- Upper half of a battery that slides out of a small quadcopter's tail by hand; it also closes the tail.
- Datum: aircraft centreline, tail +y, z up from the feet; mm.
- Cell: 18 x 55 x 10, its top at z = 51, pressed up by foam.
- Lid: top face z = 35.05; four outward snap barbs, 4 wide, at y = -5 and 39, reaching x = ±9.85, undersides z = 39.6.
- Power socket: 8.6 x 3.8, standing on z = 36.85, facing forward at y = -14. At the tail, y = 45: a USB-C socket, about 8.9 x 3.2, and lamps at x = ±6.3.
- Bay: rails at x = ±10.65, roof ribs at z = 52.3. Flanks 1 thick, outer faces near x = ±17, with windows from y = 24.4 to 32, z = 44 to 51.3, to latch in.
- Two fingers free it; it needs a grip for pulling.
- 200,000 a year.

The case guards a soft cell, latches itself and gives a grip, so I mould all three in one ABS piece.

It is an upturned tray, 21 mm wide with 1 mm walls, and its top at z = 52 passes under the roof ribs. Rounded upper edges lead the nose in. Notches at the ends clear the sockets and lamps, and windows in the sides, which need slides in the mould, take the lid's barbs.

On each side a post carries a spring arm 28 mm long that tapers from 2.65 to 0.95 mm, which spreads the bending along it. It has about 3 mm of room to swing inward. At its end a button fills the flank's window. The rear edge is square, so a pull can't free it, and 0.2 mm of play lets it snap home. The button stands only 0.75 mm proud, with two grip pockets.

A 1.4 mm plate closes the tail, and two beaded fins reach 4.5 mm behind it for the fingers.

The model, in CadQuery:

```python
"""Battery case."""

import math
import cadquery as cq

WALL = 1.0  # shells and covers
RIB_DRAFT = 0.6
SIDES = (1, -1)
DECK_Z = 34
BODY = [(-54, 19.6, 13.3, 58.8), (-42, 21.0, 15.0, 59.1), (-28, 22.5, 16.4, 59.2), (-12, 22.4, 17.1, 58.8), (8, 20.5, 16.8, 57.7), (28, 18.8, 15.9, 56.2), (47, 17.9, 15.2, 54.7)]
SHOULDER_R = 3
TAIL_Y = 45
LATCH = [(24.4, 51.3), (31.6, 51.3), (32.4, 44), (25, 44)]  # the window in each flank
CLIP_W = 4
CLIP_NOSE = 1.4
CLIP_PLAY = 0.15
CASE_HALF, CASE_NOSE, CASE_TOP, CASE_EDGE, LID_Z = 10.5, -14, 52, 1.2, DECK_Z + 0.05
CASE_Z = LID_Z + WALL
TAIL_T = 1.4
LID_CLIPS, LID_CLIP_Z = (-5, 39), 39.6
PULL_X, PULL_T, PULL_END, PULL_TOP, PULL_BEAD = 7.8, 1.5, 49.5, 43, 0.7  # two fins on the tail to pull it out by
SPRING_X, SPRING_ROOT_T, SPRING_TIP_T, SPRING_ROOT, SPRING_POST = 14.55, 2.65, 0.95, 4, 2.6  # x of the outer face
BUTTON_OUT, BUTTON_BEVEL, BUTTON_RAMP_Y, BUTTON_RAMP, GRIP_Y = 0.75, 0.9, 27.3, 32, (26.7, 28.8)  # kept low, so that a fingertip frees the catch
LATCH_PLAY, CATCH_OUT = 0.2, 0.15  # behind each catch; it is square through the whole flank, and frees at 3.4 N
CHARGER = (16, 56.2, 0.8)
CHARGER_Z = CASE_Z + 1
CHARGER_TOP = CHARGER_Z + CHARGER[2]
PLUG_W = 8.6
PLUG_H = 3.8
USB_W, USB_H, LAMP_X, LAMP_H = 9.4, 3.6, 6.3, 1.5  # opening for a USB-C socket, and for a charge lamp on each side of it


def across(points, x0, x1, radius=0, inset=0):
    """An outline in y and z, drawn out from x0 to x1."""
    outline = cq.Workplane("YZ", origin=(x0, 0, 0)).polyline(points).close()
    if inset:
        outline = outline.offset2D(-inset)
    prism = outline.extrude(x1 - x0)
    if radius:
        prism = prism.edges("|X").fillet(radius - inset)
    return prism


def block(x0, x1, y0, y1, z0, z1, draft=0):
    """A block with these sides at z0; with draft it narrows on its way to z1, with negative draft it widens."""
    return (
        cq.Workplane("XY", origin=((x0 + x1) / 2, (y0 + y1) / 2, z0))
        .rect(abs(x1 - x0), abs(y1 - y0))
        .extrude(z1 - z0, taper=draft)
    )


def body_section(row, inset, foot):
    """The corners of the outline across the body at one row, inset from the skin, from the roof down to z = foot."""
    _, low, high, roof = row
    lean = (low - high) / (roof - DECK_Z)
    half = lambda z: low - lean * (z - DECK_Z) - inset * math.hypot(1, lean)
    return [(-half(foot), foot), (half(foot), foot), (half(roof - inset), roof - inset), (-half(roof - inset), roof - inset)]


def case_body(inset):
    length = TAIL_Y - 0.2 - CASE_NOSE - 2 * inset
    outline = cq.Sketch().rect(2 * (CASE_HALF - inset), length).vertices().fillet(1.6 - inset)
    return (
        cq.Workplane("XY", origin=(0, CASE_NOSE + inset + length / 2, CASE_Z))
        .placeSketch(outline)
        .extrude(CASE_TOP - CASE_Z - inset, taper=0.7)
        .faces(">Z")
        .edges()
        .fillet(CASE_EDGE - inset * 0.8)  # leads the nose in
    )


def case_notches():
    """Openings for the power socket in front, and for the USB-C socket and the charge lamps behind."""
    ways = cq.Workplane("XY")
    for y, width, height in ((CASE_NOSE, PLUG_W + 0.3, PLUG_H + 0.1), (TAIL_Y, USB_W, USB_H), (TAIL_Y, 2 * LAMP_X + 1.8, LAMP_H)):
        ways = ways.add(
            cq.Workplane("XZ", origin=(0, y, 0))
            .polyline([(-width / 2 - 0.2, CASE_Z), (width / 2 + 0.2, CASE_Z), (width / 2, CHARGER_TOP + height), (-width / 2, CHARGER_TOP + height)])
            .close()
            .extrude(2, both=True)
        )
    return ways.combine()


def case_windows(side):
    """The lid's clips catch in these, and are pushed in through them to open the case."""
    windows = cq.Workplane("XY")
    for y in LID_CLIPS:
        windows = windows.add(block(side * (CASE_HALF - WALL - 0.3), side * CASE_HALF, y - CLIP_W / 2 - 0.3, y + CLIP_W / 2 + 0.3, LID_CLIP_Z - CLIP_PLAY, LID_CLIP_Z + CLIP_NOSE + 0.2))
    return windows.combine()


def latch_button():
    """The left button, from its spring out through the flank: a ramp in front, a bevel round two grip pockets, a square catch behind."""
    (_, top), (rear_top, _), (rear_bottom, bottom), _ = LATCH
    _, low, high, roof = BODY[5]
    slant, depth = rear_bottom - rear_top, 3.2

    def outline(out):
        """So far out of the flank."""
        front, grow = BUTTON_RAMP_Y - (BUTTON_OUT - out) / math.tan(math.radians(BUTTON_RAMP)), BUTTON_OUT - out - BUTTON_BEVEL - 0.2
        back = CATCH_OUT - out - LATCH_PLAY
        corners = [(front, top + grow), (rear_top + back, top + grow), (rear_bottom + back, bottom - grow), (front + slant, bottom - grow)]
        return cq.Wire.makePolygon([cq.Vector(low - (low - high) * (z - DECK_Z) / (roof - DECK_Z) + out, y, z) for y, z in corners], close=True)

    button = cq.Workplane(obj=cq.Solid.makeLoft([outline(-depth), outline(BUTTON_OUT)], True))
    play = 0.2 - LATCH_PLAY
    button = button.intersect(across([(20, bottom), (rear_bottom + play, bottom), (rear_top + play, top), (20, top)], SPRING_X - 0.5, 20, radius=0.9, inset=0.2))
    for y in GRIP_Y:
        button = button.cut(across([(y, top - 1.6), (y + 1.15, top - 1.6), (y + 1.55, bottom + 1.5), (y + 0.4, bottom + 1.5)], SPRING_X + 1.1, 20))
    return button


top, bottom = LATCH[0][1] - 0.1, LATCH[-1][1] + 0.1
root, tip = SPRING_ROOT - 1, LATCH[2][0] - LATCH_PLAY - 0.1
latch = (
    cq.Workplane("XY", origin=(0, 0, bottom))
    .polyline([(SPRING_X - SPRING_ROOT_T, root), (SPRING_X, root), (SPRING_X, tip), (SPRING_X - SPRING_TIP_T, tip)])
    .close()
    .extrude(top - bottom, taper=0.6)
    .union(block(CASE_HALF - 0.9, SPRING_X + 0.15, SPRING_ROOT - SPRING_POST, SPRING_ROOT, CASE_Z, CASE_TOP - 0.3, RIB_DRAFT))  # root of the spring
    .union(latch_button())
    .union(block(PULL_X, PULL_X + PULL_T, TAIL_Y - 0.8, PULL_END - 0.5, CASE_Z, PULL_TOP, RIB_DRAFT))  # fin with a bead
    .union(block(PULL_X, PULL_X + PULL_T + PULL_BEAD, PULL_END - 1.4, PULL_END, CASE_Z, PULL_TOP, RIB_DRAFT))
    .mirror("YZ", union=True)
)
tail = (  # closes the body's tail
    cq.Workplane("XZ", origin=(0, TAIL_Y + 1, 0))
    .polyline(body_section(BODY[-1], WALL + 0.15, CASE_Z))
    .close()
    .extrude(4)
    .edges("|Y")
    .edges(">Z")
    .fillet(SHOULDER_R - WALL - 0.15)
    .intersect(across([(TAIL_Y - TAIL_T, CASE_Z), (TAIL_Y, CASE_Z), (TAIL_Y - 0.2, 55), (TAIL_Y - TAIL_T + 0.2, 55)], -20, 20))
)
case = case_body(0).union(tail).union(latch).cut(case_body(WALL)).cut(case_notches())
for s in SIDES:
    case = case.cut(case_windows(s))

result = case
```
